- Holds a ball joint's ball on the end of a robot's elbow shaft.
- The ball has a 16 mm bore and flat end faces about 19.4 mm across.
- The shaft's end stops 0.5 mm short of the ball's outer face. It has an M10 thread on its axis, for a button-head screw with a 17.5 mm head.
- The joint's outer eye is 40 mm across and swings about the shaft. Its face lies 3 mm behind the ball's.
- The ball must be clamped and must not turn on the shaft.
- Exposed to splashes; 600 a year.

The washer has to press on the ball and not on the shaft. The 0.5 mm step ensures that, as long as the washer stays flat across the 16 mm bore. A standard thin washer could dish into it under an M10 screw, so this one is 4 mm thick.

The ball offers only a narrow ring, from 16 to 19.4 mm, to press on. An outside diameter of 24 mm covers it all, even with the washer off centre by the screw's play. It also gives the 17.5 mm head a full seat. The swinging eye stays 3 mm behind, so a washer wider than the ball's face doesn't rub.

The hole is 10.5 mm. The ring is turned from stainless 303, which stands the splashes uncoated, and its edges are broken by 0.3 mm.

CAD program (build123d, mm):

```python
"""Large washer."""

from types import SimpleNamespace as Sizes
from build123d import *

def up(z, spots):
    return [Pos(x, y, z) for x, y in spots]


LARGE = Sizes(bore=16, ball=28.6, wide=21, eye=40, eye_t=15, shank=64, thread_l=28, neck=22, af=22, hex_l=8, nut=14.8,
              stud=(42, 85), tail=14, sleeve=(90, 152), sleeve_d=34, seat=108, tube=28, pin=5, pin_l=32, pin_at=99, washer=(24, 10.5, 4), screw=10)
ABOVE = (Align.CENTER, Align.CENTER, Align.MIN)


def disc(d, z0, z1, mode=Mode.ADD, spots=((0, 0),)):
    with Locations(*up(z0, spots)):
        Cylinder(d / 2, z1 - z0, align=ABOVE, mode=mode)


def ring(outside, bore, z0, z1, edge=0):
    with BuildPart() as part:
        disc(outside, z0, z1)
        disc(bore, z0, z1, Mode.SUBTRACT)
        if edge:
            chamfer(part.edges().filter_by(GeomType.CIRCLE), edge)
    return part.part


RING_EDGE = 0.3


def turned_ring(outside, bore, length):
    return ring(outside, bore, 0, length, RING_EDGE)


result = turned_ring(*LARGE.washer)
```
